First of two rotors in a 40 mm fan: it draws the air in and passes it to a rotor that turns the other way and has five blades. Heights are in mm above the frame's outlet face.

- Speed 12,300 rpm, anticlockwise seen from the inlet. Its share is 50 Pa at 5.0 l/s.
- Duct: bore 37.5 at height 7.5, 37.8 at 23.5. Struts end at 5.8; the inlet face is at 28.
- Steel cup to be held: 22 outside, heights 8.2 to 24.5, open below, 0.5 thick. Its top has three 2 mm holes on a 6 radius and a rivet head, 4.8 across and 0.4 high.
- Ring magnet, bonded into the cup later: 21 outside, 18.4 bore, heights 6.7 to 20.2. It needs a stop.
- Balance must be correctable in two planes.
- V-0 plastic, air to 50 °C.
- 300,000 a year.

The blades and the grip on the cup come out of one moulding, PBT-GF30 V0 shot over the cup. The melt runs through the three holes and forms 3.2 mm heads inside. These continue down the wall to height 20.2 and stop the magnet.

Seven blades share no factor with the five behind, so only one pair passes at a time. Each covers about 45° of its 51° pitch. The 6° left over lets a two-part mould open straight along the axis, without slides. The hub's draft reverses under the blades for the same reason.

The tips reach a radius of 18.3 mm, 0.45 to 0.6 mm from the duct. The blades are up to 1.3 mm thick and steepen toward the trailing edge, where they add swirl. 

Balancing putty goes into twelve pockets in the crown, 0.8 mm deep, and into a groove at the lower rim beside the magnet.

CAD program (CadQuery, mm):

```python
"""Inlet impeller."""

from math import cos, hypot, radians, sin, tan
import cadquery as cq

SIDE = 40
HUB_D, HUB_Z, HUB_DRAFT = 24.4, 7, 1
HUB_TOP, HUB_NOSE_R = 26.3, 2.2
YOKE_D, YOKE_T, YOKE_R, YOKE_Z, YOKE_TOP = 22, 0.5, 1.5, 8.2, 24.5
PEG_D, PEG_R, PEG_HEAD_D, PEG_HEAD_H, PEGS = 2, 6, 3.2, 0.8, 3
BALANCE_R, BALANCE_DEPTH, BALANCE_RIB, BALANCE_POCKETS, BALANCE_GROOVE_D = (5.5, 9.4), 0.8, 0.9, 12, 22.6
MAGNET_BORE, MAGNET_H, MAGNET_Z = 18.4, 13.5, 6.7  # it reaches out of the yoke to the Hall latch
STAKE_D = 4.8
STAKE_H = 0.4
INLET_BLADES = 7
ROOT_R, TIP_R, BLADE_Z, BLADE_H = 11.5, 18.3, 7.5, 16
BLADE_GAP, BLADE_SWEEP, CAMBER = 6, 10, 0.4  # the gap lets the mould part between blades
BLADE_T = (0.9, 1, 1.1, 1.2, 1.25, 1.3, 1.3, 1.15, 0.6)  # an aerofoil, from the thinnest tail that fills to the nose


def polar(r, angle):
    return r * cos(radians(angle)), r * sin(radians(angle))


def turned(*profile):
    """A solid about z, from its (r, z) outline."""
    return cq.Workplane("XZ").polyline(profile).close().revolve(360, (0, 0, 0), (0, 1, 0))


def disc(d, low, high):
    return cq.Workplane("XY", origin=(0, 0, low)).circle(d / 2).extrude(high - low)


def drum(d, low, high, radius, taper=0):
    """A round body with its upper edge rounded, wider at the bottom by taper."""
    body = turned((0, low), (d / 2 + taper, low), (d / 2, high), (0, high))
    return body.faces(">Z").edges().fillet(radius)


def around(body, count):
    """Copies of a body, evenly spaced about z."""
    copies = cq.Workplane("XY")
    for k in range(count):
        copies = copies.add(body.rotate((0, 0, 0), (0, 0, 1), 360 / count * k))
    return copies


def blade_station(angle, hand):
    """The upright plane from hub to tip in which a blade's section lies, and the span."""
    root = cq.Vector(*polar(ROOT_R, hand * angle))
    tip = cq.Vector(*polar(TIP_R, hand * (angle + BLADE_SWEEP)))
    along = tip - root
    return cq.Plane(root, along, along.cross(cq.Vector(0, 0, 1))), along.Length


def section(plane, *points):
    return cq.Wire.makePolygon([plane.toWorldCoords(p) for p in points], close=True)


def camber_line(count):
    """Angle, height and rise a radian of each section: steep at the trailing edge, flat at the leading edge."""
    wrap, places = 360 / count - BLADE_GAP, [k / (len(BLADE_T) - 1) for k in range(len(BLADE_T))]
    return [(wrap * s, BLADE_Z + BLADE_H * (s + CAMBER * s * (1 - s)), BLADE_H * (1 + CAMBER * (1 - 2 * s)) / radians(wrap)) for s in places]


def blade(count, hand):
    sections = []
    for (angle, z, rise), thick in zip(camber_line(count), BLADE_T):
        plane, span = blade_station(angle, hand)
        root, tip = [thick * hypot(1, rise / r) / 2 for r in (ROOT_R, TIP_R)]
        sections.append(section(plane, (0, z - root), (span, z - tip), (span, z + tip), (0, z + root)))
    return cq.Workplane(obj=cq.Solid.makeLoft(sections))


def under_blade(count, hand):
    """The room under a blade, which falls away steeply ahead of its leading edge."""
    line = [(angle, z) for angle, z, _ in camber_line(count)]
    rooms = []
    for run in (line, [line[-1], (line[-1][0] + BLADE_GAP * 0.8, HUB_Z - 0.5)]):
        sections = []
        for angle, z in run:
            plane, span = blade_station(angle, hand)
            sections.append(section(plane, (0, HUB_Z - 1), (span + 3, HUB_Z - 1), (span + 2, z), (0, z)))
        rooms.append(cq.Workplane(obj=cq.Solid.makeLoft(sections)))
    return rooms[0].union(rooms[1])


count = INLET_BLADES
hand = 1

taper = tan(radians(HUB_DRAFT)) * (HUB_TOP - HUB_Z)
# under a blade the hub's draft runs the other way
land = turned(
    (0, HUB_Z), (HUB_D / 2 + 0.1, HUB_Z), (HUB_D / 2 + 0.1 + taper, HUB_TOP), (0, HUB_TOP)
).intersect(under_blade(count, hand))

floor, stop_r, stop_z = YOKE_TOP - YOKE_T, MAGNET_BORE / 2 + 0.1, MAGNET_Z + MAGNET_H
# a peg's head runs on down the yoke's wall, to seat the magnet
stop = (
    turned(
        (PEG_R, floor),
        (PEG_R, floor - PEG_HEAD_H),
        (stop_r - 1, floor - PEG_HEAD_H),
        (stop_r, floor - PEG_HEAD_H - 1),
        (stop_r, stop_z),
        (YOKE_D / 2, stop_z),
        (YOKE_D / 2, floor),
    )
    .intersect(cq.Workplane("XY").box(SIDE, PEG_HEAD_D - 0.2, floor, centered=(False, True, False)))
    .intersect(drum(YOKE_D - 2 * YOKE_T, YOKE_Z, floor, YOKE_R))
    .union(disc(PEG_D, floor, floor + YOKE_T).translate((PEG_R, 0, 0)))
    .union(disc(PEG_HEAD_D, floor - PEG_HEAD_H, floor).translate((PEG_R, 0, 0)))
)

# a land at the trailing edge
trimmed_blade = blade(count, hand).cut(
    cq.Workplane("XY").box(2 * SIDE, 2 * SIDE, BLADE_Z - 0.1, centered=(True, True, False))
)

# the balancing putty is left out
pockets = (
    cq.Workplane("XY", origin=(0, 0, HUB_TOP - BALANCE_DEPTH))
    .circle(BALANCE_R[1])
    .circle(BALANCE_R[0])
    .extrude(BALANCE_DEPTH)
)
ribs = (
    cq.Workplane("XY", origin=(0, 0, HUB_TOP - BALANCE_DEPTH))
    .polarArray(sum(BALANCE_R) / 2, 0, 360, BALANCE_POCKETS)
    .rect(BALANCE_R[0], BALANCE_RIB)
    .extrude(BALANCE_DEPTH)
)

impeller = (
    drum(HUB_D - 2 * taper, HUB_Z, HUB_TOP, HUB_NOSE_R, taper)
    .union(around(land, count))
    .union(around(trimmed_blade, count))
    .cut(drum(YOKE_D, YOKE_Z, YOKE_TOP, YOKE_R + YOKE_T))
    .cut(disc(STAKE_D, YOKE_TOP, YOKE_TOP + STAKE_H))
    .cut(disc(BALANCE_GROOVE_D, HUB_Z, YOKE_Z))
    .union(around(stop, PEGS))  # the melt runs through the yoke's holes and forms heads inside
    .cut(pockets.cut(ribs))
)

result = impeller
```
